I need a bush that joins a gripper's slider to a piston rod and pushes it down with up to 220 N. The slider must stay centred, and free to turn when the joint is tight.

Datum: the rod's flat end, 8 mm in diameter. A centring ring, 5.98 mm outside, stands 1 mm proud of it. An M4 x 20 screw on the axis clamps everything to the rod with about 4.1 kN. Its thread starts 1 mm inside the rod and needs at least 7 mm of engagement. Under the screw's head lies a washer 1.5 mm thick and 7.8 mm wide.

The slider is 8 mm high, with a 5 H6 bore whose mouths are chamfered to 5.6 mm. The whole joint passes between walls 8.16 mm apart. Conditions are greased, indoors; 800 a year.

The screw's clamping force has to bypass the slider, so a sleeve carries it straight from washer to rod. The sleeve is 8.1 mm long, 0.1 mm more than the slider. Under 4.1 kN it shortens by 4100 x 8.1 / (6.35 x 210,000) = 0.025 mm, and the rest of the gap covers the bending of collar and washer.

Between the 4.99 h5 outside and a 4.1 mm bore the wall is under 0.5 mm. At the chamfered end face, 5.6 mm² carries 4100 / 5.6 = 730 MPa. That calls for hardened steel: 420 stainless, turned, hardened and ground.

The collar is 7.8 mm wide to pass the walls and 2 mm high, which leaves 7.4 mm of thread in the rod. A 6 H6 seat, 1 mm deep, takes the centring ring.

CAD program (CadQuery, mm):

```python
"""Coupling bush. Origin: the middle of the collar's free face, which sits on the rod's end; the sleeve points along +z, which is down in use."""

import cadquery as cq

SLIDER_HEIGHT = 8
SLIDER_BORE = 5                 # 5 H6, turns on the coupling bush
SLEEVE = SLIDER_BORE - 0.01     # ground h5; centres the slider, and stays free when the tight screw swells it
FLOAT = 0.1                     # more than the tight screw takes from sleeve, collar and washer, so the slider stays free to turn
SLEEVE_LENGTH = SLIDER_HEIGHT + FLOAT
SLEEVE_BORE = 4.1
SLEEVE_EDGE = 0.05              # the end face carries the screw's preload
COLLAR, COLLAR_HEIGHT = 7.8, 2
RING_SEAT, RING_SEAT_DEPTH = 6, 1  # 6 H6
FINE_EDGE = 0.2

bush = (
    cq.Workplane("XY")
    .circle(COLLAR / 2)
    .extrude(COLLAR_HEIGHT)
    .edges("%CIRCLE")
    .chamfer(FINE_EDGE)
    .faces(">Z")
    .workplane()
    .circle(SLEEVE / 2)
    .extrude(SLEEVE_LENGTH)
    .faces(">Z")
    .edges()
    .chamfer(SLEEVE_EDGE)
    .faces(">Z")
    .workplane()
    .hole(SLEEVE_BORE)
    .faces("<Z")
    .workplane()
    .cskHole(RING_SEAT, RING_SEAT + 2 * FINE_EDGE, 90, depth=RING_SEAT_DEPTH)
)

result = bush
```
